This fixed half of a wet turntable lets the jet head of a pool robot turn under a torque of only 0.019 N m. Take the head's axis and the top of the deck's collar as datum. The deck has a 100 mm bore with a 0.7 mm chamfer at its top edge, four 3.3 mm screw holes at radius 67.2 mm (18° and every 90°), and a moulding stub at radius 62 mm (0°). The head's journal, 92 mm across, passes through; the head's flat underside is 12.5 mm up. Four screw heads, 5.5 mm across, hang 2.4 mm below that face at radius 65.6 mm and turn with it. Eight 10 mm balls run round the journal under that face, and their cage, 3.3 mm thick, must lie at 8.7 mm. The jet pushes 1.9 N sideways. When the robot is lifted, a 98.6 mm disc on the head, 5.5 mm below the datum, pulls up with 150 N. Sandy, chlorinated water surrounds it. Make 30,000 a year.

Everything here serves low friction in gritty water. The balls roll on a web 2.5 mm above the deck and against a wall of 56.3 mm radius, which leaves them 0.3 mm of play beside the journal. They thus take both weight and side thrust. The bore is 0.8 mm off the centred journal, and still about 0.5 mm once the side thrust has taken up the balls' play, so nothing rubs there.

Grit that gets in must leave, so twelve arches pierce the foot of the outer wall. That wall ends 1 mm below the head and covers the track.

The hub fits the deck's bore and reaches 5 mm down, where the lifting disc catches it. Four 2.9 mm tapping screws then share 150 N, 38 N each. Four shallow reliefs clear the moulding stub whichever way the ring is fitted.

Acetal gives a smooth, wet-running track. The ring is moulded, parted under its web.

CAD program (FreeCAD, mm):

```python
"""Swivel ring. The head's axis is z; the top of the deck's collar lies at z = 155 (COLLAR_Z), not at 0."""

import FreeCAD as App
import Part
from FreeCAD import Vector
from math import radians, tan

BLEND = 1.2
ROOT_BLEND = 0.8
SHUT_OFF = 4  # degrees by which an opening's edge leans where steel shuts on steel in it
GATE_SINK = 0.9  # depth of a relief that stands clear of its neighbour's gate stub
PILOT = 2.4
BOSS = 6.6
COLLAR_Z = 155
DECK_BORE_R = 50
DECK_GATE_X = DECK_BORE_R + 12
RING_R, RING_TOP_Z, RING_FOOT_Z = 72, 166.5, 150
JOURNAL_R = 46
SWIVEL_PLAY = 0.8
TRACK_BALL_D = 10
TRACK_PLAY = 0.3
RACE_R, RACE_TOP_Z = JOURNAL_R + TRACK_BALL_D + TRACK_PLAY, 163.7
RING_SCREW_R = 67.2
BASE_Z = 167.5


def around(solid, count, first=0):
    """Copies of a solid, spread evenly about the head's axis."""
    return [solid.rotated(Vector(0, 0, 0), Vector(0, 0, 1), first + 360 * k / count) for k in range(count)]


def rect(x0, x1, y0, y1, z):
    """A rectangular wire at height z."""
    return Part.makePolygon([Vector(x0, y0, z), Vector(x1, y0, z), Vector(x1, y1, z), Vector(x0, y1, z), Vector(x0, y0, z)])


def block(x0, x1, y0, y1, z0, z1, draft=1.0, true_at=None):
    """A prism that narrows by its draft from z0 toward z1. The outline is true at z0, or at true_at."""
    true_at = z0 if true_at is None else true_at
    levels = []
    for z in (z0, z1):
        by = (z - true_at) * tan(radians(draft))
        levels.append(rect(x0 + by, x1 - by, y0 + by, y1 - by, z))
    return Part.makeLoft(levels, True, True)


def post(x, z0, z1, d, draft=0.5):
    """A round boss or hole of diameter d at z0, which narrows by its draft toward z1."""
    return Part.makeCone(d / 2, d / 2 - (z1 - z0) * tan(radians(draft)), z1 - z0, Vector(x, 0, z0))


def arch(foot, head, top_z, r):
    """An arch along x, with half widths foot and head and its upper corners rounded."""
    x = RING_R - 6
    points = [Vector(x, -foot, 150), Vector(x, foot, 150), Vector(x, head, top_z), Vector(x, -head, top_z)]
    solid = Part.Face(Part.makePolygon(points + points[:1])).extrude(Vector(11, 0, 0))
    corners = [e for e in solid.Edges if e.BoundBox.XLength > 1 and e.CenterOfMass.z > top_z - 0.01]
    return solid.makeFillet(r, corners)


def circles(shape, z, *radii):
    """The round edges that lie at this height and have one of these radii."""
    return [e for e in shape.Edges if isinstance(e.Curve, Part.Circle) and abs(e.CenterOfMass.z - z) < 0.01
            and any(abs(e.Curve.Radius - r) < 0.01 for r in radii)]


TRACK_Z = BASE_Z - TRACK_BALL_D


def ring_notches():
    """Arches through which grit is rinsed out from under the head."""
    ends = block(RING_R - 4.5, RING_R + 3, -10, 10, 149, 162, SHUT_OFF, COLLAR_Z)
    wide = arch(5.5, 3.6, 161, 2.5).common(ends)
    narrow = arch(2.8, 1.8, 160, 1.5).common(ends)
    return around(wide, 4, 48) + around(narrow, 4, 3) + around(narrow, 4, 33)


bore, web = JOURNAL_R + SWIVEL_PLAY, TRACK_Z
profile = [(bore - 0.15, RING_FOOT_Z), (DECK_BORE_R - 0.6, RING_FOOT_Z), (DECK_BORE_R - 0.3, COLLAR_Z), (RING_R, COLLAR_Z), (RING_R - 0.2, RING_TOP_Z),
           (RING_R - 2.3, RING_TOP_Z), (RING_R - 2.5, web), (RACE_R + 2.4, web), (RACE_R + 2.3, RACE_TOP_Z), (RACE_R + 0.02, RACE_TOP_Z), (RACE_R - 0.06, web),
           (bore + 0.5, web), (bore, web - 0.5)]
points = [Vector(x, 0, z) for x, z in profile]
ring = Part.Face(Part.makePolygon(points + points[:1])).revolve(Vector(0, 0, 0), Vector(0, 0, 1), 360)
ring = ring.makeFillet(BLEND, circles(ring, web, RING_R - 2.5, RACE_R + 2.4, RACE_R - 0.06))
ring = ring.makeFillet(ROOT_BLEND, circles(ring, COLLAR_Z, DECK_BORE_R - 0.3))
# the seam of the revolved faces goes where a wide arch cuts the blend away
ring = ring.rotated(Vector(0, 0, 0), Vector(0, 0, 1), 48)

ring = ring.fuse(around(post(RING_SCREW_R, web - 1, 164, BOSS), 4, 18)).removeSplitter()
ring = ring.cut(around(post(RING_SCREW_R, COLLAR_Z, 162.5, PILOT), 4, 18) + ring_notches())
# whichever way it is screwed on, a relief lies over the stub of the deck's sprue
ring = ring.cut(around(post(DECK_GATE_X, COLLAR_Z, COLLAR_Z + GATE_SINK, 8, 30), 4))
# a nick in the rim over every other narrow arch
nick = block(RING_R - 4, RING_R + 2, -1.8, 1.8, RING_TOP_Z - 1.2, RING_TOP_Z, -2)
ring = ring.cut(around(nick, 4, 33))

result = ring
Part.show(result)
```
